Distances run outward from the face of a pool robot's side plate.

- Job: drives a soft, toothed track, or is driven by it.
- Track: from 4 to 34 mm, inner face at a radius of 38.5. Its teeth lie from 7.5 to 30.5, 3 high, 4.4 thick at the root and 2.8 at the tip. There must be 28 to a turn.
- Axle: a hexagon, 18 across flats with rounded corners, from a shoulder at 16 to 25.2, with a screw in its end. It can move out by 0.2, and in by 0.4, where the wheel meets the end of the axle's bush at 15.6.
- Bearing housing: 36.2 across, stands out to 15 round the axle.
- A disc, screwed on from outside, bears on the hub at 28 and on the rim at 31, and keeps the track on.
- Cover: fixed, from 31 to 33.5, with a cut-out of radius 38 round the axle.
- Torque: 3.8 N m at a stall, both ways.
- Flooded, sandy; must drain when lifted out.
- 40,000 a year.

The bearing housing stands where a plain wheel would have its web. So the wheel is dished: the housing nests inside the rim, and the web, 2.5 thick, lies from 16 to 18.5, almost under the track's middle at 19. The track's pull then hardly tilts it.

Acetal is tough, slides well when wet, and moulds with the 28 grooves finished; sand does wear it. A flange of radius 41 guides the track on the inside; outside, the disc does it.

The hexagon's socket tapers from 18.3 to 18.05, so it goes on easily and ends snug. At 3.8 N m its flats see about 11 MPa at their edges. Its corners are rounded, to avoid cracks in the 26 mm hub.

Six ribs tie hub to rim on the outer side. Six holes of 6 mm let the space behind the disc flood and drain.

The rim ends at 31, just where the cover begins. With a square edge it would have a radius of 38.2 there, overlap the cover's edge by 0.2 with no gap, and rub on it when the axle moves out. So the rim's outer edge has a chamfer of 1 mm, which keeps it 0.4 clear of the cover even then.

Acetal cracks from notches, so the roots of the ribs and both sides of the grooves' floors have a radius of 0.5. Only the grooves' closed ends and the flange's root are square: the track's teeth stop 1 mm short of those ends, and the flange only guides the track.

The part in FreeCAD (millimetres):

```python
"""Wheel. z runs outward along the axle; the side plate's face, from which the brief measures, is at z = 176 (PLATE_OUT)."""

import math
import FreeCAD as App
import Part
from FreeCAD import Vector

THIN = 2.5
DRAFT = 1
CORNER_R, RIB_R = 1.5, 0.8  # inside corners of rim and web, the hub's root and the hexagon's corners; and the edge of the socket's floor
ROOT_R = 0.5  # roots of the ribs, and both sides of the grooves' floors
CLEAR = 4.3
AXLE_Z = 44
TRACK_X, TRACK_WIDTH = 195, 30
CLEAT, BAND, TOOTH = 2, 3.5, 3  # layers of the track, from the outside in
TOOTH_ROOT = 4.4
TOOTH_TIP = 2.8
WHEEL_TEETH = 28
WHEEL_R = AXLE_Z - CLEAT - BAND
PLATE_OUT = 176
JOURNAL_END = 192
HEXAGON_END = 202
COVER_X = 207
HEXAGON = 18
FLOOD_D = 6
AXIS = Vector(0, 0, 1)


def tan(degrees):
    return math.tan(math.radians(degrees))


def cos(degrees):
    return math.cos(math.radians(degrees))


def sin(degrees):
    return math.sin(math.radians(degrees))


def polar(r, degrees):
    return r * cos(degrees), r * sin(degrees)


def round_about(d, count, start=0):
    return [polar(d / 2, start + 360 * k / count) for k in range(count)]


def contour(z, *corners):
    """A closed wire at height z through corners (x, y, radius); radius 0 leaves a corner sharp."""
    points, stops = [Vector(x, y, z) for x, y, r in corners], []
    for k, (x, y, r) in enumerate(corners):
        p = points[k]
        if not r:
            stops.append((p,))
            continue
        a = (points[k - 1] - p).normalize()
        b = (points[(k + 1) % len(points)] - p).normalize()
        half = math.degrees(a.getAngle(b)) / 2
        middle = (a + b).normalize()
        stops.append((p + a * (r / tan(half)), p + middle * (r / sin(half) - r), p + b * (r / tan(half))))
    edges = []
    for stop, following in zip(stops, stops[1:] + stops[:1]):
        if len(stop) == 3:
            edges.append(Part.Arc(*stop).toShape())
        edges.append(Part.LineSegment(stop[-1], following[0]).toShape())
    return Part.Wire(edges)


def prism_section(z, flats, sides, r=0):
    return contour(z, *((x, y, r) for x, y in round_about(flats / cos(180 / sides), sides, 180 / sides)))


def ring(*corners):
    """Corners (radius, z), revolved about Z."""
    points = [Vector(r, 0, z) for r, z in corners]
    return Part.Face(Part.makePolygon(points + points[:1])).revolve(Vector(0, 0, 0), AXIS, 360)


def peg(d, base, tip, draft=DRAFT):
    """A boss or core pin, d across at its base, that narrows toward its tip."""
    way = tip - base
    return Part.makeCone(d / 2, d / 2 - way.Length * tan(draft), way.Length, base, way)


def round_peg(d, base, tip, r, draft=DRAFT):
    """A core whose tip is rounded, so that it leaves no notch."""
    core = peg(d, base, tip, draft)
    return core.makeFillet(r, [e for e in core.Edges if (e.CenterOfMass - tip).Length < 0.01])


def rod(d, x, y, z0, z1):
    return Part.makeCylinder(d / 2, z1 - z0, Vector(x, y, z0))


def pad(x0, x1, y0, y1, z0, z1, draft=DRAFT):
    """A rib, pad or pocket that narrows from z0 toward z1."""
    sections = []
    for z in (z0, z1):
        i = abs(z - z0) * tan(draft)
        sections.append(contour(z, (x0 + i, y0 + i, 0), (x1 - i, y0 + i, 0), (x1 - i, y1 - i, 0), (x0 + i, y1 - i, 0)))
    return Part.makeLoft(sections, True, True)


WHEEL_FLANGE = (PLATE_OUT + 1, TRACK_X - TRACK_WIDTH / 2 - 0.5)
WHEEL_WEB = JOURNAL_END + THIN
WHEEL_RIM = WHEEL_R - TOOTH - 2.6
RIM_CHAMFER = 1  # keeps the rim's outer edge off the fixed cover, whose cut-out has a radius of 38
WHEEL_FLOOD_PCD = 55  # the room between the web and the disc floods and drains here
RIB_TOP = HEXAGON_END + 1


def wheel_rim(end):
    """Flange, toothed rim and web, without a hub."""
    def toothed(z, inset):
        flanks = [(WHEEL_R - TOOTH - 0.4, TOOTH_TIP / 2 + 0.35, ROOT_R), (WHEEL_R - 0.05, TOOTH_ROOT / 2 + 0.4, 0)]
        groove = [(r - inset, side * math.degrees((half + inset) / r), root) for side in (-1, 1) for r, half, root in flanks[::side]]
        return contour(z, *((*polar(r, a + 360 * k / WHEEL_TEETH), root) for k in range(WHEEL_TEETH) for r, a, root in groove))

    back, face = WHEEL_FLANGE
    rim = ring((WHEEL_R - 2.3, back), (WHEEL_R + 2.5, back), (WHEEL_R + 2.5, face), (WHEEL_R, face), (WHEEL_R, face + 3), (WHEEL_RIM, face + 3), (WHEEL_R - 2.6, face))
    rim = rim.fuse(Part.makeLoft([toothed(face + 3, 0), toothed(end, 0.25)], True, True))
    end_r = WHEEL_R - 0.3 - RIM_CHAMFER  # where the chamfer meets the rim's end
    rim = rim.cut(ring((end_r - 1, end + 1), (end_r + 2, end - 2), (end_r + 2, end + 1)))
    rim = rim.cut(round_peg(2 * WHEEL_RIM + 0.4, Vector(0, 0, back - 1), Vector(0, 0, JOURNAL_END), CORNER_R))
    return rim.cut(round_peg(2 * WHEEL_RIM - 0.2, Vector(0, 0, COVER_X + 1), Vector(0, 0, WHEEL_WEB), CORNER_R, 1.3))


def hexagon_socket():
    sections = [prism_section(z, flats, 6, CORNER_R) for z, flats in ((JOURNAL_END - 1, HEXAGON + 0.3), (HEXAGON_END, HEXAGON + 0.05))]
    socket = Part.makeLoft(sections, True, True)
    return socket.makeFillet(RIB_R, [e for e in socket.Edges if e.CenterOfMass.z > HEXAGON_END - 0.01])


def is_rib_root(edge):
    """Whether a rib meets the web, the hub or the rim along this edge."""
    c = edge.CenterOfMass
    r = math.hypot(c.x, c.y)
    aside = r * sin(math.degrees(math.atan2(c.y, c.x)) % 60 - 30)  # from the middle of the nearest rib
    if r > WHEEL_RIM or abs(aside) > 0.9 or not WHEEL_WEB - 0.01 < c.z < RIB_TOP + 0.01:
        return False
    return c.z < RIB_TOP - 0.01 or edge.Length < 2  # the long edges of a rib's top stay sharp


wheel = wheel_rim(COVER_X)
wheel = wheel.fuse(peg(26, Vector(0, 0, WHEEL_WEB - 1), Vector(0, 0, HEXAGON_END + 2), 1.2))
wheel = wheel.makeFillet(CORNER_R, [e for e in wheel.Edges if abs(e.CenterOfMass.z - WHEEL_WEB) < 0.01 and e.BoundBox.XMax < 14])

rib = pad(12, WHEEL_RIM + 0.6, -0.9, 0.9, WHEEL_WEB - 1, RIB_TOP)
wheel = wheel.fuse([rib.rotated(Vector(0, 0, 0), AXIS, 30 + 60 * k) for k in range(6)])
wheel = wheel.makeFillet(ROOT_R, [e for e in wheel.Edges if is_rib_root(e)])

wheel = wheel.cut([rod(FLOOD_D, x, y, JOURNAL_END - 1, WHEEL_WEB + 1) for x, y in round_about(WHEEL_FLOOD_PCD, 6)])
wheel = wheel.cut([hexagon_socket(), rod(CLEAR, 0, 0, HEXAGON_END - 1, COVER_X)])

result = wheel
Part.show(result)
```
